We need the front plate of a plug-in electronics module, 3,000 a year. It fills a bay opening of 133.6 × 41.65 mm in a painted steel case, and the module's circuit board hangs from it.

From the middle of the opening, in mm, these reach through or show:
- display, 29 × 29, at (-20.1, 0)
- network jack, 18.3 × 15.7, at (8.8, 9)
- three jacks, 13.7 × 15.7, at (28, 9), (28, -9) and (46.1, -9)
- USB socket, 7.6 × 14.4, at (42.8, 9)
- two 11 mm round keys at (-53.8, 6) and (-53.8, -11)
- 3 mm lamp at (-53.8, 15.5)

The board's M3 posts stand at (-42.5, ±12.3) and (9, -11). Two M3 screws with 5.5 mm countersunk heads hold the module at (62, ±12.7); the heads must lie flush. Pulled leads drag the three jacks forward against the plate; shoulders on the jacks, 15.3 mm wide, meet it from behind. A technician needs somewhere to lift the right edge with a blade.

The plate holds the board, stops the three jacks and matches a steel case, so it is steel too: DC01, turret punched, tumbled to remove burrs, then powder coated.

The screw heads set the thickness. A 5.5 mm head over a 3.4 mm hole needs a countersink 1.05 mm deep, which would go right through a 1 mm sheet. At 1.5 mm it takes 70% of the thickness.

The plate is 132.6 × 40.6 mm, which leaves 0.5 mm all round in the opening. The display and sockets get 0.35 mm on each side, since their positions add up the errors of board, solder and posts. The keys get 12 mm holes, so they don't rub. The narrowest web between openings, at the two stacked jacks, is 1.6 mm, still more than the sheet's thickness.

Three 4.2 mm holes take clinched posts for the board. A notch in the right edge, 1.5 mm deep and 5.6 mm high, lets a blade in.

CAD program (CadQuery, mm):

```python
"""Module faceplate."""

import cadquery as cq

CLEAR_M3, STANDOFF_D = 3.4, 4.2
LED_HOLE = 3.6
FACE_W = 132.6
FACE_H = 40.6
FACE_T = 1.5
KEYS = [(-53.8, 6), (-53.8, -11)]
KEY_HOLE = 12
STATE_LED = (-53.8, 15.5)
SCREEN_AT, SCREEN = (-20.1, 0), 29
NETWORK_AT = (8.8, 9)
NETWORK_W = 18.3
JACKS = [(28, 9), (28, -9), (46.1, -9)]
JACK_W = 13.7
JACK_H = 15.7
USB_AT, USB_SIZE = (42.8, 9), (7.6, 14.4)
PORTS = [(SCREEN_AT, SCREEN, SCREEN), (NETWORK_AT, NETWORK_W, JACK_H), (USB_AT, *USB_SIZE), *[(at, JACK_W, JACK_H) for at in JACKS]]
PORT_PLAY, PRY_NOTCH = 0.35, ((FACE_W / 2, 0), 3, 5.6)
WINDOWS = [(at, w + 2 * PORT_PLAY, h + 2 * PORT_PLAY) for at, w, h in PORTS] + [PRY_NOTCH]
LOCKS = [(62, 12.7), (62, -12.7)]
LOCK_HEAD = 5.5
MODULE_POSTS = [(-42.5, 12.3), (-42.5, -12.3), (9, -11)]


def module_face():
    face = cq.Workplane("XY").rect(FACE_W, FACE_H).extrude(-FACE_T)
    for at, w, h in WINDOWS:
        face = face.cut(cq.Workplane("XY").pushPoints([at]).rect(w, h).extrude(-FACE_T))
    return (
        face
        .pushPoints(KEYS).hole(KEY_HOLE)
        .pushPoints([STATE_LED]).hole(LED_HOLE)
    )


plate = (
    module_face()
    .pushPoints(MODULE_POSTS).hole(STANDOFF_D)
    .pushPoints(LOCKS).cskHole(CLEAR_M3, LOCK_HEAD, 90)
)

result = plate
```
